The upper member of a hand screw press takes the screw's upward thrust, 10 kN in use and 35 kN if forced, to two columns 80 mm either side of the ram's axis. Measured up from its underside, which rests on the columns' steps, it slides on 23.9 mm column tops and must rise 16 mm before meeting two 32 mm stop sleeves at 30 mm; springs 44 mm across and 66 mm long press on it from caps at 80 mm; a thrust bearing 47 mm across pushes up at 69 mm, above a turning nut 45 mm across; a bush with a 36 mm seat 25 mm long hangs from 102 mm, inside a turning skirt of 56 mm bore. Below, it locates a 51.9 mm spigot 3 mm high and takes two M8 rods 38 mm either side of the axis; grease must reach the gap above the bearing, and 2,000 are made a year.

The load enters high in the middle and leaves at the columns, so the shape is a plate with a tall neck and two gussets. Sand casting forms this in one piece, and ductile iron takes the bending.

The plate is 32 mm thick. At the neck's flank, 28 mm off the axis, 5 kN × 52 mm bends a section about 66 mm wide to 23 MPa, before the 9 mm gussets help. The neck is thinnest just below the bearing seat, about 3.9 mm round a 48 mm chamber. Its 634 mm² carries 35 kN at 55 MPa.

The spring pockets are 46 mm wide with floors at 14 mm, which gives the 16 mm rise to the sleeves. The chamber, bearing seat and column bores can all be machined from one side, so they stay in line. An M6 grease hole enters the back of the neck at 75 mm, into the gap above the bearing. The outside has draft and 3 mm fillets for casting.

CAD program (build123d, mm):

```python
"""Crosshead."""

from math import asin, cos, radians, sin, tan
from build123d import *

DRAFT, BLEND, EDGE = 1.5, 3, 0.5
TAP_DRILL = {4: 3.3, 6: 5, 8: 6.8, 10: 8.5, 12: 10.8, 20: 17.5}
COLUMN_X = 80
GUIDE_D = 24
HEAD_Z, HEAD_H, HEAD_MID_R, HEAD_END_R, BOSS_H, BOSS_R = 457, 32, 36, 29, 40, 27
NECK_D, NECK_STEP, NECK_TOP_D, NECK_H = 57, 79, 54, 102
GUSSET_T, GUSSET_TOP, GUSSET_TOE = 9, (26, 77), (55, 38)
POCKET_D, POCKET_FLOOR = 46, 14
SPIGOT_D, SPIGOT_H, CHAMBER_D = 52, 3, 48
NIPPLE_THREAD = 6
NIPPLE_AT = 75
FRAME_Z = 305
FLOOR_H = 45
TIE_X = 38
TIE_D = 8
TIE_TAP = (17, 21)  # a tapped hole is (thread, drill depth)
SPINDLE_D = 30
NECK_BUSH = (SPINDLE_D, 36, 25, 44)
BUSH_FLANGE_H = 3
RAM_Z, STROKE, RAISE = 253, 120, 42  # the ram stands RAISE below its highest place
COLLAR_H = 6
RAM_L = FRAME_Z + FLOOR_H + BUSH_FLANGE_H + STROKE - RAISE - RAM_Z
NUT_H = 28
FLANGE_H = 8
BEARING_D = 47
BEARING_H = 11
SEAT_H = 4
NUT_Z = RAM_Z + RAM_L + COLLAR_H + RAISE
SPINDLE_Z = NUT_Z + NUT_H
BEARING_Z = SPINDLE_Z + FLANGE_H
SEAT_AT = BEARING_Z + BEARING_H - HEAD_Z
UP = (Align.CENTER, Align.CENTER, Align.MIN)
COLUMNS = [(-COLUMN_X, 0), (COLUMN_X, 0)]
TIES = [(-TIE_X, 0), (TIE_X, 0)]
BACK = 90


def turned(points, blends=()):
    """A solid of revolution about z from (radius, z) corners; blends: (corner number, radius)."""
    with BuildPart() as body:
        with BuildSketch(Plane.XZ) as section:
            Polygon(*points, align=None)
            for corner, radius in blends:
                fillet(section.vertices().sort_by_distance((*points[corner], 0))[0], radius)
        revolve()
    return body.part


def point(d):
    """The length of a 118 degree drill's point."""
    return d / 2 * tan(radians(31))


def tapped(d, thread, depth):
    """The room of a blind tapped hole, from z = 0 upward."""
    core = TAP_DRILL[d]
    return turned([(0, 0), (d / 2, 0), (d / 2, thread), (core / 2, thread), (core / 2, depth), (0, depth + point(core))])


def lozenge(mid_r, end_r):
    """The plate's outline: a circle at the ram, one at each column, and their tangents."""
    slope = asin((mid_r - end_r) / COLUMN_X)
    x0, y0, x1, y1 = mid_r * sin(slope), mid_r * cos(slope), COLUMN_X + end_r * sin(slope), end_r * cos(slope)
    with BuildSketch() as outline:
        Polygon((x1, y1), (x0, y0), (-x0, y0), (-x1, y1), (-x1, -y1), (-x0, -y0), (x0, -y0), (x1, -y1))
        Circle(mid_r)
        with Locations(*COLUMNS):
            Circle(end_r)
    return outline.sketch


def radial(angle, r, z, rise=0):
    """A place at distance r from the ram's axis, its z pointing outward."""
    return Pos(0, 0, z) * Rot(0, 0, angle) * Rot(0, 90 - rise, 0) * Pos(0, 0, r)


def crosshead_casting(stock=0):
    """The crosshead's outside, drafted from its underside; stock stands on the neck."""
    neck, upper, root, slope = NECK_D / 2, NECK_TOP_D / 2, HEAD_H - 2, tan(radians(1))
    with BuildPart() as top:
        Box(4 * COLUMN_X, 2 * COLUMN_X, HEAD_H, align=UP)
        with Locations(*COLUMNS):
            add(turned([(0, 0), (BOSS_R + 12, 0), (BOSS_R + 12, HEAD_H), (BOSS_R + 6, HEAD_H), (BOSS_R, BOSS_H), (0, BOSS_H)], [(3, 2 * BLEND), (4, BLEND)]))
    with BuildPart() as gussets:
        with BuildSketch(Plane.XY.offset(root)):
            Rectangle(2 * COLUMN_X, GUSSET_T)
        extrude(amount=NECK_STEP - root, taper=1)
        with BuildSketch(Plane.XZ):
            Polygon((0, root), (GUSSET_TOE[0], root), GUSSET_TOE, GUSSET_TOP, (0, GUSSET_TOP[1]), align=None)
            mirror(about=Plane.YZ)
        extrude(amount=GUSSET_T, both=True, mode=Mode.INTERSECT)
        fillet(gussets.edges().filter_by(lambda e: BOSS_H < e.center().Z < GUSSET_TOP[1] - 1), 2)
    with BuildPart() as casting:
        extrude(lozenge(HEAD_MID_R, HEAD_END_R), BOSS_H + 1, taper=DRAFT)
        add(top.part, mode=Mode.INTERSECT)
        sides = casting.faces().filter_by(lambda f: f.bounding_box().size.Z > HEAD_H - 1)
        fillet(sides.edges().filter_by(lambda e: e.center().Z > HEAD_H - 1), 2)
        add([turned([(0, root), (neck, root), (neck - (NECK_STEP - root) * slope, NECK_STEP), (0, NECK_STEP)]), gussets.part])
        fillet(casting.edges(Select.NEW), BLEND)
        with Locations((0, 0, NECK_STEP)):
            Cone(upper, upper - (NECK_H - NECK_STEP + stock) * slope, NECK_H - NECK_STEP + stock, align=UP)
    return casting.part


with BuildPart() as head:
    add(crosshead_casting())
    for d, depth in ((SPIGOT_D, SPIGOT_H + EDGE), (CHAMBER_D, SEAT_AT - SEAT_H), (BEARING_D, SEAT_AT), (NECK_BUSH[1], NECK_H)):
        Cylinder(d / 2, depth, align=UP, mode=Mode.SUBTRACT)
    with Locations(*COLUMNS), Locations((0, 0, BOSS_H)):
        CounterBoreHole(GUIDE_D / 2, POCKET_D / 2, BOSS_H - POCKET_FLOOR)
    with Locations(*TIES):
        add(tapped(TIE_D, *TIE_TAP), mode=Mode.SUBTRACT)
    with Locations(radial(BACK, 0, NIPPLE_AT)):
        Cylinder(NIPPLE_THREAD / 2, NECK_D, align=UP, mode=Mode.SUBTRACT)

result = head.part
```
